This shelf ties together two upright side plates of a drone's frame, carries the hanging battery, and holds the electronics above it. Positions are from the main rotor axis, x aft.
- Side plates: 2 mm thick, inner faces at y ±30, slots at x -50, 6, 50, 96 and 204.
- Battery hooks: necks 6 mm long and 10 wide, front faces at x -52 and 92, centred at y ±20, toes 15 mm forward. The pack drops free after sliding 18 mm aft.
- Battery connector: a hump 25 mm wide from x 131 to 167, with wings 41 mm wide on its first 9 mm that lie above the shelf.
- Shell: M3 at x 50, 96 and 204, y ±37, outside the side plates.
- Power board: M3 at x 0 and 70, y ±23.
- Connector holders: M3 at (110, 0), (121, 0) and (210, ±4).
- Motor spider, the main motor's mount: its two front M4 screws sit above the shelf at x -33, y ±21. They go in and are tightened from below, and their heads are 7 mm across.
- Load: battery and payload pull 30 N at full thrust.
- Every gram counts. 100 a year.

All the interfaces lie in one plane, so a flat plate does the job. I take 2 mm carbon-epoxy for stiffness at low mass, and drill and rout it, which needs no tooling.

Tabs 16 mm wide enter the side plates and are bonded there, with a round relief at each root so that the cutter leaves no corner. At x 50, 96 and 204 they run on to y ±41 as ears for the shell's screws.

The hook slots are 24 mm long, neck plus travel, and 10.6 mm wide. The toes bear on the plate just ahead of them, 5 to 15 mm from a side plate, so the pack's 30 N bends it little. The connector's opening is 26 mm wide and widens to 44 mm only between x 140 and 159.5. The wings therefore pass once the pack has slid back 9 mm, before the toes come clear at 15 mm. Three windows take out spare plate.

The model, in CadQuery:

```python
"""Deck."""

import cadquery as cq

sides = (-1, 1)  # left, right
clear = {2: 2.4, 2.5: 2.9, 3: 3.4, 4: 4.5}  # clearance holes
run = 0.3
frame_half, plate_t = 30, 2
frame_y = frame_half + plate_t
tab_l = 16
deck_tabs = (-50, 6, 50, 96, 204)
ear_xs, ear_y, ear_screw_y = deck_tabs[2:], 41, 37  # these tabs go on through the side plates, and the shell is screwed to them
shell_screws = [(x, s * ear_screw_y) for x in ear_xs for s in sides]
deck_windows = [(-22, 2, 16), (12, 62, 16), (70, 100, 10)]  # x0, x1, half width
power_board_x = 35
power_board_holes = [(a * 35, b * 23) for a in sides for b in sides]
arm_plug = (13.7, 5.7, 12)
arm_face_x = 216
socket_holder_holes = [(arm_face_x - arm_plug[2] / 2, s * 4) for s in sides]
plug_face_x = 128
flange_y = 16.5
flange_t = 3
plug_holder_holes = [(110, 0), (121, 0)]
hook_xs = (-52, 92)
hook_y = 20
hook_l = 6
hook_w = 10
battery_travel = 18
hump_x = plug_face_x + flange_t
hump_l = 36
hump_half = 12.5
wing_l, wing_half = 9, flange_y + 4  # the socket's flange is screwed to these


def panel(x0, x1, y0, y1, r):
    return (
        cq.Workplane("XY")
        .box(x1 - x0, y1 - y0, plate_t, centered=False)
        .edges("|Z")
        .fillet(r)
        .translate((x0, y0, 0))
    )


def tabbed(x0, x1, tabs, ears):
    """A shelf between the side plates. Each tab has a relief at its roots."""
    shelf = panel(x0, x1, -frame_half, frame_half, 3).union(
        cq.Workplane("XY").pushPoints([(x, 0) for x in tabs]).rect(tab_l, 2 * frame_y).extrude(plate_t)
    )
    for x in ears:
        shelf = shelf.union(panel(x - tab_l / 2, x + tab_l / 2, -ear_y, ear_y, 3))
    reliefs = [(x + a * (tab_l / 2 + 1.5), b * frame_half) for x in tabs for a in sides for b in sides]
    return shelf.cut(cq.Workplane("XY").pushPoints(reliefs).circle(1.5).extrude(plate_t))


deck_holes = [(power_board_x + x, y) for x, y in power_board_holes] + plug_holder_holes + socket_holder_holes + shell_screws


def make_deck():
    deck = tabbed(-70, 222, deck_tabs, ear_xs)
    for x in hook_xs:  # the key reaches the spider's front screws through the front slots
        for s in sides:
            deck = deck.cut(panel(x, x + hook_l + battery_travel, s * hook_y - hook_w / 2 - run, s * hook_y + hook_w / 2 + run, 1.5))
    deck = deck.cut(panel(hump_x - 1, hump_x + hump_l + battery_travel + 0.5, -hump_half - 0.5, hump_half + 0.5, 1.5))
    deck = deck.cut(panel(hump_x + wing_l, hump_x + wing_l + battery_travel + 1.5, -wing_half - 1.5, wing_half + 1.5, 1.5))
    for x0, x1, half in deck_windows:
        deck = deck.cut(panel(x0, x1, -half, half, 5))
    return deck.cut(cq.Workplane("XY").pushPoints(deck_holes).circle(clear[3] / 2).extrude(plate_t))


result = make_deck()
```
